- Makes a valve poppet drop-tight in a liquid cooling unit.
- Datum: the edge where a 24 mm bore meets a 45° cone that widens toward minus, mm.
- The poppet, when shut, has a groove from -1.7 to +0.3 with a root 20 across. In front of the groove the metal is 23.6 across. Behind it a metal land rests on the cone.
- The land carries the closing thrust; the seal only has to close the gap.
- Up to 10 bar; water or 25 % propylene glycol, 20 to 50 °C. When open, liquid passes at about 4 m/s.
- Opened by hand at each hose change, or by the flow at a pump.
- 3,000 a year.

A loose ring in an open groove could be lifted out by liquid at 4 m/s. This seal is therefore EPDM, which suits water and glycol, compression moulded straight into the primed groove and bonded there.

It fills the groove and ends in a bead 26 mm across at -0.5. The cone is only 25 mm across at that height, so the bead is squeezed by 0.5 mm on the radius, or 0.35 mm square to the cone. The poppet's metal land stops the movement there, so a higher pressure cannot crush the rubber further.

From the bead the front face slopes in to 23.6 mm, flush with the metal before it, so no lip stands up in the flow. The rear face is flat and level with the groove's edge. With a straight outside and one slope there is no undercut, and a simple two-part mould that shuts on the poppet's head can open along its axis.

The model, in CadQuery:

```python
"""Poppet seal, about the z axis. The brief's datum lies at z = 41."""

import cadquery as cq

SEAT_D = 24
POPPET_GROOVE = (20, 39.3, 41.3)
SEAL_BEAD = (13, 40.5)

LIP_R = SEAT_D / 2 - 0.2

groove_d, low, high = POPPET_GROOVE
SEAL_SECTION = [
    (SEAL_BEAD[0], low),
    SEAL_BEAD,
    (LIP_R, high),
    (groove_d / 2, high),
    (groove_d / 2, low),
]

result = (
    cq.Workplane("XZ")
    .polyline(SEAL_SECTION)
    .close()
    .revolve(360, (0, 0, 0), (0, 1, 0))
)
```
